- Job: tie the two beams of a sliding-tray table together and stop a tray's carriage at the end of its travel. Four per machine, 800 a year.
- Datum: the middle of the carriage's 10 mm thick end face where it stops; x across the table, y up, in mm.
- Beams: webs' inner faces at x ±294; the space between their flanges runs from y -107 to -37. The part is joined there.
- Carried parts, all facing the carriage: a shock absorber M12 at (0, -2) and, on two of the four, a proximity sensor M12 at (42, 0), each held by two nuts, and a magnet mount with an M6 stud at (-42, 0).
- Above y -30 the carriage's side arms need everything beyond x ±220. The tray passes at y 20.
- Sensor leads with their plug-free ends must pass through the part below the carriage. On one of the four, an oblong rubber grommet 110 x 34 for 8 mm plate lines the window that they use.
- Load: 3.5 J, absorbed over 10 mm.

The stop has to stand higher than the beams that hold it. I cut both from one flat plate: a bar 588 x 69 mm that goes between the beams' flanges, and a tab 140 mm wide that rises to y 14, under the tray and clear of the carriage's arms. A bar that filled the 70 mm between the flanges would have no play for the beams' tolerance, and square corners would foul the rounded inside of a real channel. So the bar is 0.5 mm less at top and bottom, and its four corners are clipped by 8 mm.

Stopping 3.5 J over 10 mm means 350 N on average, square to the plate. In 8 mm S235 the weakest place is beside the windows, where the 69 mm bar has 35 mm of height left. With the ends taken as free to turn, bending gives about 80 N/mm² there. The push also lands 70 mm above the bar's middle and twists it, with 350 x 70 / 2 = 12 250 Nmm on each side. If the two 17.5 mm strips at a window, 51.5 mm apart, take all of that by bending over its 110 mm, it adds 12 250 / 51.5 x 55 / 187 = about 70 N/mm². That makes 150 at most, where S235 yields at 235, so there is room for a peak half as high again as the average. The welds lower the bending.

Two windows of 110 x 34 mm with nearly round ends let the leads through. The two M12 parts get 12.4 mm plain holes, so their nuts can set them exactly. The magnet's hole is tapped M6, as 8 mm gives enough thread. Laser cutting does the whole outline.

CAD program (FreeCAD, mm):

```python
"""Cross plate. Ties the channels and carries damper, magnet and sensor; its face toward the carriage is z = 0, 22 mm short of the carriage's end where that stops."""

import FreeCAD as App
import Part
from FreeCAD import Vector


def grid(us, vs):
    return [(u, v) for u in us for v in vs]


def both(u):
    return (-u, u)


PEDESTAL_Z = 845
TABLE_D = 630
APRON_T = 6
TABLE_IN = TABLE_D - 2 * APRON_T
SPLICE = (280, 155, 10)
CHANNEL_H = 80
CHANNEL_T = 5
RAIL_BED = 1
CHANNEL_Y = TABLE_IN / 2 - SPLICE[2]
CHANNEL_Z = PEDESTAL_Z + CHANNEL_H - RAIL_BED
BLOCK_H = 28
CARRIAGE_Z = CHANNEL_Z + BLOCK_H
CARRIAGE_T = 10
CROSS_T = 8
CROSS_TAB = 140
CROSS_PLAY, CROSS_CLIP = 0.5, 8  # play at each flange, and corners clipped to clear the channels' rounded inside
STOP_PITCH = 42
DAMPER_AT = (0, -2)
STOP_Z = CARRIAGE_Z + CARRIAGE_T / 2
CROSS_WINDOW, CROSS_WINDOW_R, CROSS_WINDOWS = (110, 34), 16, grid(both(160), (PEDESTAL_Z + CHANNEL_H / 2 - STOP_Z,))


def block(xs, ys, zs):
    return Part.makeBox(xs[1] - xs[0], ys[1] - ys[0], zs[1] - zs[0], Vector(xs[0], ys[0], zs[0]))


def pad(size, start, end, at, r):
    x, y = at
    w, h = size
    s = block((x - w / 2, x + w / 2), (y - h / 2, y + h / 2), (start, end))
    upright = [e for e in s.Edges if e.BoundBox.ZLength > (end - start) / 2]
    return s.makeFillet(r, upright)


def boss(d, start, end, at):
    return Part.makeCylinder(d / 2, end - start, Vector(at[0], at[1], start))


low = PEDESTAL_Z + CHANNEL_T - STOP_Z
high = low + CHANNEL_H - 2 * CHANNEL_T

plate = block(both(CHANNEL_Y - CHANNEL_T), (low + CROSS_PLAY, high - CROSS_PLAY), (-CROSS_T, 0))
plate = plate.makeChamfer(CROSS_CLIP, [e for e in plate.Edges if e.BoundBox.ZLength > CROSS_T / 2])
plate = plate.fuse(pad((CROSS_TAB, 68), -CROSS_T, 0, (0, -20), 6)).removeSplitter()

cuts = [pad(CROSS_WINDOW, -CROSS_T, 0, at, CROSS_WINDOW_R) for at in CROSS_WINDOWS]
cuts.append(boss(6, -CROSS_T, 0, (-STOP_PITCH, 0)))
cuts += [boss(12.4, -CROSS_T, 0, at) for at in (DAMPER_AT, (STOP_PITCH, 0))]  # clear the M12 shock absorber and sensor

result = plate.cut(cuts)
Part.show(result)
```
